This is the white front of an indoor robot's body, 1,500 a year. Origin: floor, body centre; x sideways, y rearward, z up, in mm.

The styled skin has these half widths and forward depths: 210/223 at z = 85, 185/193 at 220, 163/169 at 380, 186/201 at 600. The hem is at z = 72 at the sides and 69.3 in front.

- A rear shell meets it at y = 0. Inside its edge is a step 1.65 deep and 4.6 long, from z = 80 to 505 and again from 722 to 742. Six ribs on each side, every 80 from z = 95 to 495, reach 4 past the seam and lie 0.2 behind the front's wall.
- A black panel, bonded in, fills a V through (x, z) = (0, 416), (±79, 482), (±140, 604), (±175, 743). Its edge is a lip 1.45 thick. Behind the tip, up to z = 446, its 3 mm wall has a recess 0.4 deep and 26 wide.
- Round shoulder hubs, radius 101, sit at y = 0, z = 615.
- Frame brackets have 6 mm holes, screwed from behind, at (±110, -155, 150), (±133, -78, 330) and (±133, -120, 535).

It must take knocks from chairs and daily wiping, and show no screws.

A part this size with screw points, a step for the panel and a locating edge inside is a moulding. I use white ABS with a 3 mm wall. Everything faces front or back, so the mould opens along y, and the skin leans in from the seam with 1.5 degrees of draft.

Six hollow bosses reach back to the brackets and take 3.5 mm thread-forming screws. In the 6 mm holes these can shift 1.25 mm each way, which absorbs shrinkage over the height. If the bosses met the wall in sharp corners, a knock could start a crack there, so each foot is rounded outside by 0.75 mm, a quarter of the wall. Along the seam, lips reach 4 mm into the rear shell's step, and its ribs lie behind the front's edge. Together they keep the two skins level. Above the hubs there are no ribs, and the lip only keeps the front from standing proud.

Round the V, the inner half of the wall stays as a 6 mm ledge for the panel and its adhesive. The melt enters through a tab behind the tip of the V. Its sprue is bored away afterwards, and the panel hides the 8 mm hole.

A groove 0.5 mm deep runs round the skirt at z = 79 mm, just above the hem.

The model, in FreeCAD:

```python
"""Front shell."""

import math
import FreeCAD as App
import Part
from FreeCAD import Vector

WALL = 3.0  # body covers
SEAM = 0.5  # gap between two covers
LAP = 6  # width of the rebate in which one cover lies on the next
BOND = 0.1  # bond line in a rebate
DRAFT = 1.5
RIB_ROOT = 0.75  # radius at the foot of bosses
BODY = (
    (30, 208, 224, 222, 2.0, 2.0),
    (85, 210, 223, 222, 2.0, 2.0),
    (145, 206, 214, 216, 2.0, 2.0),
    (220, 185, 193, 192, 2.0, 2.0),
    (300, 164, 174, 165, 2.1, 2.0),
    (380, 163, 169, 159, 2.2, 2.0),
    (460, 172, 177, 164, 2.35, 2.05),
    (535, 180, 192, 171, 2.45, 2.1),
    (600, 186, 201, 175, 2.5, 2.1),
    (660, 189, 195, 175, 2.55, 2.1),
    (708, 186, 180, 170, 2.6, 2.1),
    (746, 176, 161, 160, 2.65, 2.1),
    (772, 156, 139, 145, 2.6, 2.1),
    (787, 124, 111, 121, 2.5, 2.1),
    (795, 84, 78, 84, 2.3, 2.1),
    (799, 40, 40, 40, 2.1, 2.1),
)
HEM_Z = 72  # lower edge of the skirt at the side seam
HEM_LINE_Z, HEM_LINE = 79, 0.5
NECK_R = 52
LIP, LIP_FOCUS_Z = 4, 650
SHELL_LIPS = ((-70, -39.5), (22, 28))
FRONT_GATE = (434, -26)
GATE_W = 24
GATE_HOLE = 8
FRONT_FOCUS = Vector(0, 120, 650)
V_EDGE = ((0, -172, 416), (24, -172, 425), (48, -172, 445), (79, -172, 482), (103, -171, 523), (123, -166, 565), (140, -156, 604),
          (153, -143, 645), (163, -124, 685), (170, -96, 718), (175, -52, 743), (175, 0, 750), (175, 25, 751))
HUB_R, HUB_Z = 101, 615  # black shoulder socket
NECK_GAP = 2
PLATE = 3.04
POST = 20
POST_Y = 65
POST_FACE = POST_Y + POST / 2
BAR_X = 133
BAR_SPACER = 42
FRONT_BARS = ((330, 0), (535, BAR_SPACER))  # height, and distance from the posts
BRACKET_X = 87
BRACKET_Y = 155
BRACKET_HOLES = 23
BRACKET_Z = 150
X, Y, Z = Vector(1, 0, 0), Vector(0, 1, 0), Vector(0, 0, 1)
FAR = 900


def tan(degrees):
    return math.tan(math.radians(degrees))


def pair(x, y, z):
    return [Vector(x, y, z), Vector(-x, y, z)]


def spline(points):
    curve = Part.BSplineCurve()
    curve.interpolate(points)
    return curve.toShape()


def clamped_spline(points, start, end):
    """A cubic spline through points at the parameters 0, 1, 2..., with the given derivatives at its ends."""
    last = len(points) - 1
    ways = [start] + [Vector() for _ in range(last - 1)] + [end]
    for _ in range(40):
        for k in range(1, last):
            ways[k] = ((points[k + 1] - points[k - 1]) * 3 - ways[k - 1] - ways[k + 1]) * 0.25
    poles = [points[0], points[0] + start * (1 / 3)]
    for k in range(1, last):
        poles.append((points[k] + ways[k] * (1 / 3)) * 2 - (points[k + 1] - ways[k + 1] * (1 / 3)))
    poles += [points[-1] - end * (1 / 3), points[-1]]
    curve = Part.BSplineCurve()
    curve.buildFromPolesMultsKnots(poles, [4] + [1] * (last - 1) + [4], [float(k) for k in range(last + 1)], False, 3)
    return curve.toShape()


def section(z, half, front, back, n_front, n_back, lean=0.0):
    """One row as a wire. Each half leans in from the seam at y = 0 by the slope lean, which is its draft."""
    edges, steps = [], 16
    for depth, n, turn in ((-front, n_front, 1), (back, n_back, -1)):
        points = []
        for k in range(steps + 1)[::turn]:
            c, s = math.cos(math.pi * k / steps), math.sin(math.pi * k / steps) * (0 < k < steps)
            full = (abs(c) ** n + s ** n) ** (-1 / n)
            points.append(Vector(c * full * (half - lean * abs(depth) * s * full * (1 - s * full)), s * full * depth, z))
        start, end = [Vector(lean * depth, way * depth, 0) * (math.pi / steps) for way in (1, -1)]
        edges.append(clamped_spline(points, start, end))
    return Part.Wire(edges)


def hull(rows, inset=0.0, draft=0.0):
    """The solid through the rows, or the one that lies inset inside it."""
    wires = []
    for k, row in enumerate(rows):
        slopes = []
        for i in (1, 2, 3):
            chords = [Vector(b[i] - a[i], b[0] - a[0], 0) for a, b in zip(rows, rows[1:])][max(k - 1, 0):k + 1]
            slope = Vector()
            for c in chords:
                slope = slope + c * (1 / c.Length ** 2)
            slopes.append(slope.normalize())
        rise = inset * slopes[0].x
        sizes = [size - (inset - rise * slope.x) / slope.y for size, slope in zip(row[1:4], slopes)]
        wires.append(section(row[0] + rise, *sizes, *row[4:], tan(draft) / max(slopes[0].y, 0.3)))
    return Part.makeLoft(wires, True, False, False, 8)


def body(inset=0.0):
    return hull(BODY, inset, DRAFT)


def skin_point(solid, way, z):
    """Where a level ray from the axis leaves the solid along way."""
    ray = Part.makeLine(way * FAR + Z * z, Z * z)
    return max((v.Point for v in ray.common(solid).Vertexes), key=way.dot)


def fan(edge, focus, grow=0.0):
    """The room that a panel takes, seen from its focus; grow widens it along the skin."""
    points = [Vector(-x, y, z) for x, y, z in edge[:0:-1]] + [Vector(*p) for p in edge]
    way, far = math.copysign(1, focus.y), []
    for k, p in enumerate(points):
        along = points[min(k + 1, len(points) - 1)] - points[max(k - 1, 0)]
        ray = p + along.cross(p - focus).normalize() * (way * grow) - focus
        far.append(focus + ray * (400 / abs(ray.y)))
    steps = [0.0]
    for a, b in zip(points, points[1:]):
        steps.append(steps[-1] + (b - a).Length)
    curve = Part.BSplineCurve()
    curve.interpolate(Points=far, Parameters=steps)
    frame = [far[-1], Vector(far[-1].x, far[-1].y, 2000), Vector(far[0].x, far[0].y, 2000), far[0]]
    mouth = Part.Wire([curve.toShape()] + [Part.makeLine(a, b) for a, b in zip(frame, frame[1:])])
    small = mouth.copy()
    small.scale(0.1, focus)
    return Part.makeLoft([mouth, small], True, True)


def opening(shell):
    """Cuts the opening for the V panel, and leaves the inner half of the wall as a ledge."""
    rebate = fan(V_EDGE, FRONT_FOCUS, SEAM / 2).cut(body((WALL + BOND) / 2))
    return shell.cut(fan(V_EDGE, FRONT_FOCUS, -LAP)).cut(rebate)


def body_half(skin, inner):
    """The wall of the body's front, from the hem to the neck."""
    profile = Part.makePolygon([
        Vector(-300, -SEAM / 2, HEM_Z),
        Vector(-300, -300, HEM_Z - 300 * tan(0.7)),
        Vector(-300, -300, FAR),
        Vector(-300, -SEAM / 2, FAR),
        Vector(-300, -SEAM / 2, HEM_Z),
    ])
    half = Part.Face(profile).extrude(X * 600).common(skin).cut(inner)
    half = half.cut(Part.makeCylinder(NECK_R + NECK_GAP, 50, Vector(0, 0, 770), Z))
    return half.cut(Part.makeCylinder(HUB_R + SEAM, 600, Vector(-300, 0, HUB_Z), X))


def hem_line(skin, depth=HEM_LINE):
    """The fine V groove round the skirt."""
    sizes = [skin_point(skin, way, HEM_LINE_Z).dot(way) for way in (X, -Y, Y)]
    wires = [section(HEM_LINE_Z + z, *(size - depth + abs(z) for size in sizes), *BODY[1][4:], tan(DRAFT)) for z in (-2, 0, 2)]
    return Part.makeBox(600, 600, 3, Vector(-300, -300, HEM_LINE_Z - 1.5)).cut(Part.makeLoft(wires, True, True))


def add_bosses(shell, seats, screw, inside, reach=60, root=RIB_ROOT):
    """Cored bosses for thread-forming screws, from their seats to the wall round the solid inside."""
    posts = []
    for point in seats:
        post = Part.makeCone(screw + 0.1, screw + 0.1 + reach * tan(0.6), reach, point, -Y)
        core = Part.makeCone(0.4 * screw, 0.4 * screw - reach * tan(0.5), reach, point, -Y)
        posts.append(post.cut(core).common(inside))
    shell = shell.fuse(posts)

    def is_foot(edge):
        c = edge.CenterOfMass
        return edge.BoundBox.XLength > 2 * screw and any(
            math.hypot(c.x - p.x, c.z - p.z) < screw and c.y < p.y - 1 for p in seats)

    # round the outside only, where a knock strains the foot most
    return shell.makeFillet(root, [e for e in shell.Edges if is_foot(e)])


def seam_line(inner):
    """Points along the inner edge of the left side seam: their angle, their place, and the way out through the wall."""
    edge, line = max(inner.Edges, key=lambda e: e.CenterOfMass.x), []
    for k in range(901):
        u = edge.getParameterByLength(edge.Length * k / 900)
        p, normal = edge.valueAt(u), edge.tangentAt(u).cross(Y)
        ray = p - Z * LIP_FOCUS_Z
        line.append((math.degrees(math.atan2(ray.z, ray.x)), p, normal * math.copysign(1, normal.dot(X + Z))))
    return line


def seam_strip(line, span, sections):
    """A strip along both side seams. A section is its y, and how far its two edges lie outside the wall's inner face."""
    within = [k for k, (angle, _, _) in enumerate(line) if span[0] < angle < span[1]]
    start, length = within[0], within[-1] - within[0]
    steps = max(length // 15, 3)
    stations, wires = [line[start + length * k // steps] for k in range(steps + 1)], []
    for y, *offsets in sections:
        inner, outer = ([Vector(p.x, y, p.z) + out * offset for _, p, out in stations] for offset in offsets)
        wires.append(Part.Wire([
            spline(inner),
            Part.makeLine(inner[-1], outer[-1]),
            spline(outer[::-1]),
            Part.makeLine(outer[0], inner[0]),
        ]))
    strip = Part.makeLoft(wires, True, True)
    return [strip, strip.mirror(Vector(), X)]


def gate_room(gate, depth):
    """The outline of a gate's tab, from depth under the skin inward."""
    z, reach = gate
    middle, r, y = z + math.copysign(10, reach), GATE_W / 2, -130
    top, low = middle + 21 - r, middle - 21 + r
    slot = Part.Wire([
        Part.Arc(Vector(-r, y, top), Vector(0, y, top + r), Vector(r, y, top)).toShape(),
        Part.makeLine(Vector(r, y, top), Vector(r, y, low)),
        Part.Arc(Vector(r, y, low), Vector(0, y, low - r), Vector(-r, y, low)).toShape(),
        Part.makeLine(Vector(-r, y, low), Vector(-r, y, top)),
    ])
    return Part.Face(slot).extrude(Vector(0, -100, 0)).common(body(depth))


def gate_tab(skin, gate):
    """A tab through which the melt fans out into the wall. It is as thick as the wall at the sprue, and thins outward."""
    z, reach = gate
    spot = skin_point(skin, -Y, z)
    out = X.cross(skin_point(skin, -Y, z + 1) - skin_point(skin, -Y, z - 1)).normalize()
    tab = Part.makeCone(GATE_HOLE / 2 + 2, abs(reach), WALL, spot - out * (2 * WALL - 0.2), out)
    tab = tab.fuse(Part.makeCylinder(abs(reach), 2, spot - out * (WALL - 0.2), out))
    return tab.common(gate_room(gate, WALL - 0.2))


def bar_seats(bars):
    return [p for z, off in bars for p in pair(BAR_X, -(POST_FACE + off + PLATE), z)]


FRONT_SEATS = pair(BRACKET_X + BRACKET_HOLES, -BRACKET_Y, BRACKET_Z) + bar_seats(FRONT_BARS)


def moulded_front_shell():
    skin, inner = body(), body(WALL)
    shell = body_half(skin, inner).cut(hem_line(skin))
    shell = opening(shell)
    shell = add_bosses(shell, FRONT_SEATS, 3.5, body(1))
    line = seam_line(inner)
    for span in SHELL_LIPS:
        shell = shell.fuse(seam_strip(line, span, ((-1, 0.15, 1.5), (LIP, 0.35, 1.25))))
    return shell.fuse(gate_tab(skin, FRONT_GATE)).removeSplitter()


def make_front_shell():
    """The cover, with its sprue bored away."""
    sprue = Part.makeCylinder(GATE_HOLE / 2, 100, Vector(0, -130, FRONT_GATE[0]), -Y)
    return moulded_front_shell().cut(sprue)


result = make_front_shell()
Part.show(result)
```
